A roof welder's guide wheel hangs on a vertical slide. To raise it, a rocker lifts a brass collar; to set it down, the collar pushes on a spring. Design the upright that collar and spring sit on.

Heights are from the top of the slide's aluminium case, where there is an M5 thread with 5.5 mm of usable depth. The spring has a 6.4 mm inside diameter and fills 0 to 14 mm. It is 21 mm long when free and has a rate of 0.63 N/mm. The collar comes next, 10 mm high and 10 mm square, with a 6 mm bore countersunk to 7 mm at its top. It can move down 8 mm, and at rest it must be stopped at 24 mm.

The rocker acts on the collar 8 mm to one side of the axis. Lifting takes 7 N. Spring and collar are threaded on before the upright goes in. Grit and damp get in. 1,000 a year.

One headed stud guides the spring, lets the collar slide and stops it at the top. It is turned from C45, because the sliding surface has to be hard: the rocker acts 8 mm off the axis, so the collar tips and bears on its edges. With the spring pressed 8 mm further, to 15 × 0.63 = 9.5 N, each edge carries about 9.5 × 8 / 10 = 8 N, with grit between. Journal and head are hardened, and the journal is ground. Bare C45 would rust in the damp and make the collar stick, so the stud is then blackened and oiled, which leaves its fit as it is. The black layer protects only while it is oiled: whenever the slide is cleaned, lift it by hand against the spring, wipe the 8 mm of journal that this bares above the collar, and oil it there and between the spring's coils.

- **Journal.** 5.94 mm in diameter and 24 mm long: 14 for the spring, 10 for the collar. This holds the spring 7 mm short of its free length, at about 4.5 N.
- **Head.** 10 mm across, to catch the collar. A 0.5 mm fillet under it guards against quench cracks and fits into the collar's countersink. A screwdriver slot turns it.
- **Thread.** M5, 5 mm long, so the shoulder seats before the thread bottoms.

The part in FreeCAD (millimetres):

```python
"""Guide stud."""

import math
import FreeCAD as App
import Part
from FreeCAD import Vector

PITCH = {2: 0.4, 3: 0.5, 4: 0.7, 5: 0.8, 6: 1, 8: 1.25, 10: 1.5, 12: 1.75}
QUENCH_R = 0.5
STUB_D = 6
BASE_FRONT = 284
RAIL_Y = BASE_FRONT + 13
GUIDE_TOP = 80
COLLAR_AT = (30, 102)
COLLAR_W = 10
GUIDE_STUD = Vector(COLLAR_AT[0], RAIL_Y - 6, GUIDE_TOP + 3)
GUIDE_SPRING = {
    "wire": 0.6,
    "outer": 7.6,
    "active_coils": 6,
    "free_length": 21,
    "fitted_length": COLLAR_AT[1] - COLLAR_W / 2 - GUIDE_STUD.z,
}  # 4.5 N on the guide wheel


def turned(points):
    """Revolves a half section of (radius, z) about z."""
    wire = Part.makePolygon([Vector(x, 0, z) for x, z in [*points, points[0]]])
    return Part.Face(wire).revolve(Vector(0, 0, 0), Vector(0, 0, 1), 360)


def block(x, y, z):
    return Part.makeBox(x[1] - x[0], y[1] - y[0], z[1] - z[0], Vector(x[0], y[0], z[0]))


def stud(m, shoulder, tip, pitch=None):
    """Half section of a threaded end, from its shoulder to its tip, with relief and chamfer."""
    pitch = pitch or PITCH[m]
    root, step = m / 2 - 0.7 * pitch, math.copysign(pitch, tip - shoulder)
    return [(root, shoulder), (root, shoulder + 2 * step), (m / 2, shoulder + 2 * step), (m / 2, tip - 0.7 * step), (root, tip)]


def make_stub_axle(journal, thread):
    """A journal between a slotted head and an M5 end; the shoulder lies on z = 0."""
    r = STUB_D / 2 - 0.03
    axle = turned([(0, -thread), *stud(5, 0, -thread)[::-1], (r, 0), (r, journal), (5, journal), (5, journal + 1.5), (4, journal + 2.5), (0, journal + 2.5)])
    return axle.cut(block((-6, 6), (-0.8, 0.8), (journal + 1.2, journal + 3)))


head = GUIDE_SPRING["fitted_length"] + COLLAR_W
guide = make_stub_axle(head, 5)
# the corner between the journal and the head
corner = [
    e for e in guide.Edges
    if isinstance(e.Curve, Part.Circle)
    and abs(e.Curve.Center.z - head) < 1e-4
    and e.Curve.Radius < STUB_D / 2
]
guide = guide.makeFillet(QUENCH_R, corner)

result = guide
Part.show(result)
```
